When a display figure is set down or pushed along a wall, the front corners of its feet take the knocks. Each corner needs a soft guard low down, so that the paint survives.

Measure from the centre of the corner's rounding. The foot's housing has a radius of 16 mm there, and a painted plastic toe bumper round it has a radius of 21 mm. The bumper has a pocket at the corner that reaches 1.5 mm past the rounding's centre both ways; its roof is 12 mm above the floor, and it is open below. The guard may stand up to 1 mm proud of the bumper, and must not drag on the floor.

Left and right corners should take the same piece. Expect rain, sun and frost; 40 a year.

A guard that only wraps a corner has the same outline at every height, so it can be cut from flat sheet with no rubber mould. I use 10 mm EPDM, which stands up to sun and frost.

The inner radius is 16.2 mm and slips round the housing. The outer radius is 21.5 mm, 0.5 mm proud of the bumper, so the rubber meets a wall before the paint does. That makes it 5.3 mm thick.

The arc covers the full quarter turn and runs on straight by 1 mm at each end, 0.5 mm short of the pocket's ends. Glued up against the pocket's roof, it ends 2 mm above the floor.

The outline is symmetrical about the corner's diagonal, so one piece fits left and right.

CAD program (OpenSCAD, mm):

```openscad
// Corner guard. Drawn about the centre of the corner that it wraps; z = 0 is its underside, 2 mm above the floor.

$fn = 192;

SEAM = 0.5;
FIT = 0.2;
FOOT_CORNER = 16;
TOE_T = 5;
GUARD_T = 10;
GUARD_L = 22;

inner = FOOT_CORNER + FIT;
outer = FOOT_CORNER + TOE_T + SEAM;
tail = GUARD_L - FOOT_CORNER - TOE_T;

// Points of an arc about the origin, from angle a to angle b.
function arc(r, a, b, steps = $fn / 4) =
    [for (i = [0 : steps]) let (t = a + (b - a) * i / steps) [r * cos(t), r * sin(t)]];

linear_extrude(GUARD_T)
    polygon(concat(
        [[-tail, -outer]],
        arc(outer, -90, 0),
        [[outer, tail], [inner, tail]],
        arc(inner, 0, -90),
        [[-tail, -inner]]
    ));
```
